A socket's lid hangs between two plastic ears, and this pin carries it. The ears' outer faces are 33.8 mm apart and their inner faces 23.7 mm. Both have a 5.0 mm hole; the right one also has a counterbore, 6.5 mm across and 2 mm deep. The lid's two arms turn on the pin in 5.25 mm bores, right beside the ears, and a plastic bush with the same bore fills the room between them.

The pin goes in from the right in one push, through all these bores, and must then neither turn, creep out nor stand proud. The worst load is 440 N across it, when someone forces the open lid against its stop. It lives outdoors and gets wet. Make it for 100,000 sockets a year, one in each.

Nothing coats or covers this pin in the rain, so it is stainless steel 304. Cold heading forms the head in one blow with no turned waste; slot and knurl follow.

The load crosses two sections of 19.6 mm²: 440 / (2 × 19.6) = 11 MPa. The 5 mm holes set the diameter, not strength.

It is 33.8 mm long over all, flush with both ears. The head is 6.2 mm across and 2 mm thick and fills the counterbore. Under it, 2.8 mm of knurl bites into the right ear, with crests about 0.4 mm over the hole. This holds the pin both ways without a clip or a second head. The rest of the shank is smooth for the lid to turn on.

The far end tapers over 1.4 mm to find each bore on the way through. The head has a slot 1.4 mm wide.

CAD program (build123d, mm):

```python
"""Hinge pin."""

from build123d import *

EAR_OUT = 16.9
PIN_D, PIN_HEAD_D, PIN_HEAD, PIN_SLOT = 5, 6.2, 2, 1.4
KNURL = 2.8


def turned(*profile):
    """A round body from (radius, depth) corners."""
    with BuildPart() as body:
        with BuildSketch(Plane.XZ):
            Polygon(*[(r, -depth) for r, depth in profile], align=None)
        revolve()
    return body.part


def pin_profile():
    """Head, a knurl that bites in the right ear, and a pointed shank that ends in the left one."""
    long, r = 2 * EAR_OUT - PIN_HEAD, PIN_D / 2
    # The knurl is drawn at its blank's size; rolled, its crests stand about 0.4 over the hole
    return [(0, -PIN_HEAD), (PIN_HEAD_D / 2, -PIN_HEAD), (PIN_HEAD_D / 2, 0), (r + 0.05, 0), (r + 0.05, KNURL),
            (r, KNURL + 0.2), (r, long - 1.4), (r - 0.8, long), (0, long)]


with BuildPart() as pin:
    add(turned(*pin_profile()))
    fillet(pin.edges().sort_by(Axis.Z)[-1], 0.2)
    with Locations((0, 0, PIN_HEAD)):
        Box(2 * PIN_D, PIN_SLOT, PIN_HEAD, mode=Mode.SUBTRACT)

result = pin.part
```
